Carries a carrier's emergency stop, key switch and antenna behind a window in its skin.

- Datum: the lift's axis, at the underside of a fixed top plate; y points to the rear.
- Top plate: its rear edge is at y 92, with M4 threads from below at x ±72 and ±92, y 80.
- Skin: inner face at y 198.5. It slides off backwards. The window is 192 x 56 mm, centred at x 0, 36.5 below the datum.
- Devices: two operators for standard 22 mm mounting, heads 44 and 29 mm across; an antenna with an M12 stud, 46 mm across.
- Obstacles under the top plate: a post and a sensor bracket. From y 70 to y 86 they lie within x ±60; farther forward they spread wider.
- Load: a 100 N blow on the stop button.
- The panel is seen through the window. 100 a year.

The switches have to stay put when the skin comes off, so the panel hangs from the top plate and reaches back to the window. One bend in 3 mm 5052-H32 sheet gives face and flange.

The face is 204 x 70 mm and fills the 192 x 56 window with an overlap all round. It stands at y 198, half a millimetre inside the skin. The two 22.3 mm holes are at x ±66 and the antenna's 12.2 mm hole is between them. The largest heads then stand 21 mm apart.

The flange runs forward to y 70. A notch 124 mm wide, back to y 100, leaves two tabs that pass either side of the post and the sensor bracket. Each tab has two screws.

A 100 N blow acts 35 mm below the flange: 3.5 N m. The button hangs under one tab, 40 mm wide. Its two 4.5 mm screw holes leave 31 mm. Alone it resists there with 31 × 3²/6 = 46.5 mm³, so the stress is at most 75 MPa, well within the sheet's strength.

The model, in CadQuery:

```python
"""Switch panel. Its two tabs straddle a rail post and the upper sensor's bracket. Origin on the floor, on the lift's axis; the brief's datum is at z 406.5."""

import cadquery as cq

SIDES = (-1, 1)
CLEAR = {3: 3.4, 4: 4.5, 5: 5.5, 6: 6.6, 8: 9, 10: 11}
HALF = 200
TOP = 418
COVER_T = 1.5
INSIDE, UNDER_TOP = HALF - COVER_T, TOP - COVER_T
COVER_PLAY = 0.5  # between the skin and the panel's face; the coats take 0.14 at most
FRAME_OUT = INSIDE - COVER_PLAY
PANEL_W = 204
PANEL_H = 70
PANEL_FRONT = 70
PANEL_NOTCH = (124, 30)
PANEL_SCREWS = [(s * x, 80) for s in SIDES for x in (72, 92)]
PANEL_Z, STOP_X, KEY_X, PANEL_HOLE, ANTENNA_HOLE = 370, -66, 66, 22.3, 12.2
PLATE_T = 10
POST_TOP = UNDER_TOP - PLATE_T
FRAME_T = 3

# Section of sheet bent square, at an inner radius of FRAME_T
panel = (
    cq.Workplane("YZ")
    .moveTo(FRAME_OUT, POST_TOP - PANEL_H)
    .vLineTo(POST_TOP - 2 * FRAME_T)
    .tangentArcPoint((-2 * FRAME_T, 2 * FRAME_T))
    .hLineTo(PANEL_FRONT)
    .vLine(-FRAME_T)
    .hLineTo(FRAME_OUT - 2 * FRAME_T)
    .tangentArcPoint((FRAME_T, -FRAME_T))
    .vLineTo(POST_TOP - PANEL_H)
    .close()
    .extrude(PANEL_W / 2, both=True)
)

w, deep = PANEL_NOTCH
notch = (
    cq.Workplane("XY", origin=(0, PANEL_FRONT, POST_TOP))
    .rect(w, 2 * deep)
    .extrude(-FRAME_T)
    .edges("|Z")
    .fillet(8)
)
screws = (
    cq.Workplane("XY", origin=(0, 0, POST_TOP))
    .pushPoints(PANEL_SCREWS)
    .circle(CLEAR[4] / 2)
    .extrude(-FRAME_T)
)

face = cq.Workplane("XZ", origin=(0, FRAME_OUT, 0))
operators = (
    face.pushPoints([(x, PANEL_Z) for x in (STOP_X, KEY_X)])
    .circle(PANEL_HOLE / 2)
    .extrude(FRAME_T)
)  # 22 mm operators, IEC 60947-5-1
antenna = face.center(0, PANEL_Z).circle(ANTENNA_HOLE / 2).extrude(FRAME_T)

result = panel.cut(notch).cut(screws).cut(operators).cut(antenna)
```
